Design the part that holds a cover in its opening by grip alone, with no tools or catches. It's for a model aircraft, 20 a year.

The opening has straight foam walls, 100 mm apart, and runs from 162 mm ahead of the wing's leading edge to 194 mm behind it, with 4.5 mm corners. Heights are from the wing's chord plane. The body's top is 57 mm up, level from 15 mm ahead to 10 mm behind, and falls on radii of 731 mm forward and 2374 mm rearward. A thin lid, glued to your part, follows that curve. The wing forms the floor behind the leading edge and rises to 27 mm, some 125 mm back.

A battery of 145 x 86 x 25 mm lies on the wing in the rear half; a camera 120 mm long and 75 mm wide stands in the front half. Both may reach up to the lid. Air may lift the cover with 18.5 N. An owner who fits it back to front should notice.

Foam against foam can be its own spring, so this is a block of expanded polypropylene, routed from both sides, 101.2 mm wide for the 100 mm opening.

The equipment needs the full height, which rules out a solid plug. I make an open frame: two 6.5 mm rails and three 15 mm ribs, with windows 153 mm long and 88 mm wide. The ribs are squeezed by 1.2%. At a foam stiffness of 3 MPa I estimate 65 N on both walls together, which holds 32 N at a friction of 0.5. That has to be tested.

Lengthwise there is 2 mm of play at each end, so only the sides grip. A 3.5 mm chamfer round the lower edge leads it in. The top has the body's curve and gives the lid its shape.

The frame is 16 mm deep at the rear and 26 mm at the front. Turned round, its rails meet the wing and the cover stands about 6 mm proud.

The model, in FreeCAD:

```python
"""Front plug, drawn flat on its underside: the origin is the middle of that face, x points to the nose and z up.

In its opening the underside falls 2.9 degrees toward the nose. The body, here called the pod, is set out from the wing's
leading edge (x = 0) and from its belly (z = 0), 30 mm below the chord plane.
"""

import FreeCAD as App
import Part
from FreeCAD import Vector
from math import atan2, cos, degrees, radians, sin

CHORD_Z = 30  # root chord line above the belly
UP, DOWN = 1, -1
NOSE_X = 226
TAIL_X = -480
TAIL_T = 20
POD_H = 87
NOSE_ARCS = {UP: [(22, 42), (100, 12.5)], DOWN: [(14, 20), (250, 3)]}  # from the tip: radius, slope at its end
FLAT_END_X = {UP: -10, DOWN: -300}  # where the flat of the crest and of the belly ends
POD_DEPTH = {UP: POD_H - CHORD_Z, DOWN: CHORD_Z}
LONG_BAY = (-194, 162, 100)  # rear x, front x, width
CROSS_WALL = 28
REAR_BAY = (-367, LONG_BAY[0] - CROSS_WALL, 152)
PLUG_T = {LONG_BAY: (16, 26), REAR_BAY: (18, 18)}
PLUG_GRIP = 0.6  # wider than the bay, on each side
PLUG_END_PLAY = 2
PLUG_RAIL, PLUG_RIB = 6.5, 15
PLUG_R = 6  # corners of the frame and its windows
PLUG_LEAD_IN = 3.5  # all round its lower edge


def pod_line(side):
    """The top or belly line from nose to tail: (x, z, slope) of each point, and the radius that leads to it (0: straight)."""
    x, rise, slope = NOSE_X, 0, 90
    line = [(x, CHORD_Z, slope, 0)]
    for radius, end in [*NOSE_ARCS[side], (None, 0)]:
        radius = radius or (POD_DEPTH[side] - rise) / (1 - cos(radians(slope)))
        x -= radius * (sin(radians(slope)) - sin(radians(end)))
        rise += radius * (cos(radians(end)) - cos(radians(slope)))
        slope = end
        line.append((x, CHORD_Z + side * rise, slope, radius))
    line.append((FLAT_END_X[side], CHORD_Z + side * rise, 0, 0))
    run, fall = FLAT_END_X[side] - TAIL_X, POD_DEPTH[side] - TAIL_T / 2
    line.append((TAIL_X, CHORD_Z + side * TAIL_T / 2, -2 * degrees(atan2(fall, run)), (run**2 + fall**2) / (2 * fall)))
    return line


TOP_LINE = pod_line(UP)
CREST_X, FORE_R = TOP_LINE[-3][0], TOP_LINE[-3][3]
AFT_R = TOP_LINE[-1][3]


def top_slope(x):
    """Slope of the pod's top between its tail and the nose rounding; positive ahead of the crest."""
    radius, off = (FORE_R, x - CREST_X) if x > CREST_X else (AFT_R, min(x - FLAT_END_X[UP], 0))
    return degrees(atan2(off, (radius**2 - off**2) ** 0.5))


def top_point(x, proud=0):
    """(x, z) of the point that stands proud of the pod's top at x."""
    slope = radians(top_slope(x))
    radius = FORE_R if x > CREST_X else AFT_R
    return x + proud * sin(slope), POD_H - radius * (1 - cos(slope)) + proud * cos(slope)


def top_strip(rear, front, inner, outer):
    """Side view of a layer that follows the pod's top, between two heights above it."""

    def point(x, proud):
        px, pz = top_point(x, proud)
        return Vector(px, 0, pz)

    stations = [rear, *(x for x in (FLAT_END_X[UP], CREST_X) if rear < x < front), front]
    lines = []
    for proud in (inner, outer):
        line = []
        for a, b in zip(stations, stations[1:]):
            if (a, b) == (FLAT_END_X[UP], CREST_X):
                curve = Part.LineSegment(point(a, proud), point(b, proud))
            else:
                curve = Part.Arc(point(a, proud), point((a + b) / 2, proud), point(b, proud))
            line.append(curve.toShape())
        lines.append(line)
    rear_end, front_end = [Part.LineSegment(point(x, inner), point(x, outer)).toShape() for x in (rear, front)]
    return Part.Face(Part.Wire([*lines[0], front_end, *reversed(lines[1]), rear_end]))


def plug_size(bay):
    return bay[1] - bay[0] - 2 * PLUG_END_PLAY, bay[2] + 2 * PLUG_GRIP


def plug_windows(bay):
    """Rear x, front x and width of both windows, from the plug's middle."""
    length, width = plug_size(bay)
    near, far = PLUG_RIB / 2, length / 2 - PLUG_RIB
    return [(rear, front, width - 2 * PLUG_RAIL) for rear, front in ((-far, -near), (near, far))]


def plug_ends(bay):
    """Height of a seated plug's underside at the rear and the front of its bay."""
    return [top_point(x)[1] - depth for x, depth in zip(bay, PLUG_T[bay])]


def plug_tilt(bay):
    """How far that underside falls toward the nose."""
    rear_z, front_z = plug_ends(bay)
    return degrees(atan2(rear_z - front_z, bay[1] - bay[0]))


def seat(bay):
    """Where the middle of a plug's underside lies when its cover is on; half-way up, its ends have equal play."""
    half_way = sum(PLUG_T[bay]) / 4
    middle = Vector((bay[0] + bay[1]) / 2, 0, sum(plug_ends(bay)) / 2 + half_way)
    tilt = App.Rotation(Vector(0, 1, 0), plug_tilt(bay))
    return App.Placement(middle, tilt) * App.Placement(Vector(0, 0, -half_way), App.Rotation())


def rounded_block(rear, front, width):
    """Block on z = 0 with rounded upright edges, taller than the plug."""
    block = Part.makeBox(front - rear, width, POD_H / 2, Vector(rear, -width / 2, 0))
    return block.makeFillet(PLUG_R, [e for e in block.Edges if e.BoundBox.ZLength > 1])


bay = LONG_BAY
length, width = plug_size(bay)

frame = rounded_block(-length / 2, length / 2, width)
frame = frame.makeChamfer(PLUG_LEAD_IN, [e for e in frame.Edges if e.CenterOfMass.z < 0.01])
for window in plug_windows(bay):
    frame = frame.cut(rounded_block(*window))

# its top is the pod's, and gives the lid its curve
above_top = top_strip(bay[0] - PLUG_RIB, bay[1] + PLUG_RIB, 0, POD_H).transformed(seat(bay).inverse().toMatrix())
frame = frame.cut(above_top.translated(Vector(0, -bay[2], 0)).extrude(Vector(0, 2 * bay[2], 0)))

result = frame
Part.show(result)
```
